An operator's console stands on its own feet against the end wall of a machine, and this is the side that touches the wall. In mm back from the console's front and up from the floor, it fits between a front panel that ends at 10 and a back panel that begins at 590, from 70 to 1740; a PVC floor and top butt on its inner face and are welded there. Two M5 x 20 screws tie it to the wall at depth 300, heights 300 and 1500, and cable bundles cross from the wall's 40 holes at depths 140 and 220, height 1650. The wall's own M5 button heads, 9.5 across, stand proud at depth 580, heights 250 and 1120. The 10 thick back panel is taken off for service, on M5 x 20 screws at heights 400 and 1400. 12 a year.

The side must lie flat on the wall, so everything that stands proud there needs a hole. Two of 12 clear the wall's screw heads, with over 1 mm all round.

The console is a welded box, so I use PVC sheet like that of its neighbours, 580 x 1,670, with edges left square for the weld. It is 10 thick because of the back panel: its screws go into the sheet's rear edge, and an M5 thread in the middle of 10 mm keeps 2.5 mm on each side. The holes run 13 deep, more than the 10 mm of screw that enters.

The tie screws pass through 5.5 holes from inside, so they can't be undone without opening the console. For the cables there are two 40 holes in line with the wall's, one for each bundle. Outline and face holes are routed; the edge threads are tapped in a jig.

The model, in build123d:

```python
"""Console inner side."""

import math
from typing import NamedTuple
from build123d import *

NX = (-1, 0, 0)
NY = (0, -1, 0)
UP = (0, 0, 1)
CUT = Mode.SUBTRACT
STANDING = (Align.CENTER, Align.CENTER, Align.MIN)
CLEARANCE = {2.9: 3.4, 3: 3.4, 4: 4.5, 5: 5.5, 6: 6.6, 8: 9, 10: 11}
COUNTERBORE = {3: 6.5, 4: 8, 5: 10, 6: 11, 8: 14, 10: 18}
THREAD_PITCH = {3: 0.5, 4: 0.7, 5: 0.8, 6: 1, 8: 1.25, 10: 1.5, 12: 1.75, 16: 2}


class Bolts(NamedTuple):
    """A set of like screws: the way their heads face, and the points under their heads."""
    kind: str
    d: float
    length: float
    out: tuple
    seats: list


def span(middle, size):
    return middle - size / 2, middle + size / 2


def mid(ends):
    return (ends[0] + ends[1]) / 2


def grown(ends, by):
    return ends[0] - by, ends[1] + by


DEPTH = 1900
SHEET = 10
POST = 60
REAR_X = span(SHEET + POST / 2 - DEPTH, POST)
BACK_SCREWS_Z = (250, 1120, 1800)
CONSOLE_AT = (-1280, -267.5, 0)
CONSOLE_W = 535
CONSOLE_D = 600
CONSOLE_Z = (70, 1740)
CONSOLE_Y, CONSOLE_IN = span(0, CONSOLE_W), (SHEET - CONSOLE_D, -SHEET)
CONSOLE_BACK_SCREWS = Bolts("Button", 5, 20, NX, [(-CONSOLE_D, y, z) for y in grown(CONSOLE_Y, -SHEET / 2) for z in (400, 1400)])
CONSOLE_TIES = Bolts("Button", 5, 20, NY, [(-CONSOLE_D / 2, CONSOLE_Y[1] - SHEET, z) for z in (300, 1500)])
CONSOLE_LEADS_AT = {"signals": (-1420, 1650), "power": (-1500, 1650)}
CONSOLE_HOLE = 40


def facing(origin, way, across=None):
    """A place whose z points along way, and whose x points along across."""
    return Location(Plane(origin=origin, x_dir=across, z_dir=way))


def back(way):
    return tuple(-v for v in way)


def block(x, y, z, mode=Mode.ADD):
    with Locations((min(x), min(y), min(z))):
        Box(abs(x[1] - x[0]), abs(y[1] - y[0]), abs(z[1] - z[0]), align=Align.MIN, mode=mode)


def rod(d, length, way=UP, *starts, mode=Mode.ADD):
    with Locations(*[facing(start, way) for start in starts or [(0, 0, 0)]]):
        Cylinder(d / 2, length, align=STANDING, mode=mode)


def bore(d, length, way=UP, *starts):
    rod(d, length, way, *starts, mode=CUT)


def drilled(*sets, sunk=0):
    """Clearance holes, with counterbores that rise by sunk over the heads' seats."""
    for bolts in sets:
        bore(CLEARANCE[bolts.d], bolts.length, back(bolts.out), *bolts.seats)
        if sunk:
            bore(COUNTERBORE[bolts.d] + 4 * (bolts.kind == "Flanged"), sunk, bolts.out, *bolts.seats)


def tapped(*sets):
    """Threads at the major diameter, or pilot holes for tapping screws."""
    for bolts in sets:
        bore(2.3 if bolts.kind == "Tapping" else bolts.d, bolts.length + math.ceil(3.5 * THREAD_PITCH.get(bolts.d, 0.5)), back(bolts.out), *bolts.seats)


with BuildPart() as side:
    block(CONSOLE_IN, (CONSOLE_Y[1] - SHEET, CONSOLE_Y[1]), CONSOLE_Z)
    drilled(CONSOLE_TIES)
    bore(CONSOLE_HOLE, SHEET, NY, *[(x - CONSOLE_AT[0], CONSOLE_Y[1], z) for x, z in CONSOLE_LEADS_AT.values()])
    bore(12, SHEET, NY, *[(mid(REAR_X) - CONSOLE_AT[0], CONSOLE_Y[1], z) for z in BACK_SCREWS_Z[:2]])  # clear of the end wall's screw heads
    tapped(CONSOLE_BACK_SCREWS)

result = side.part
```
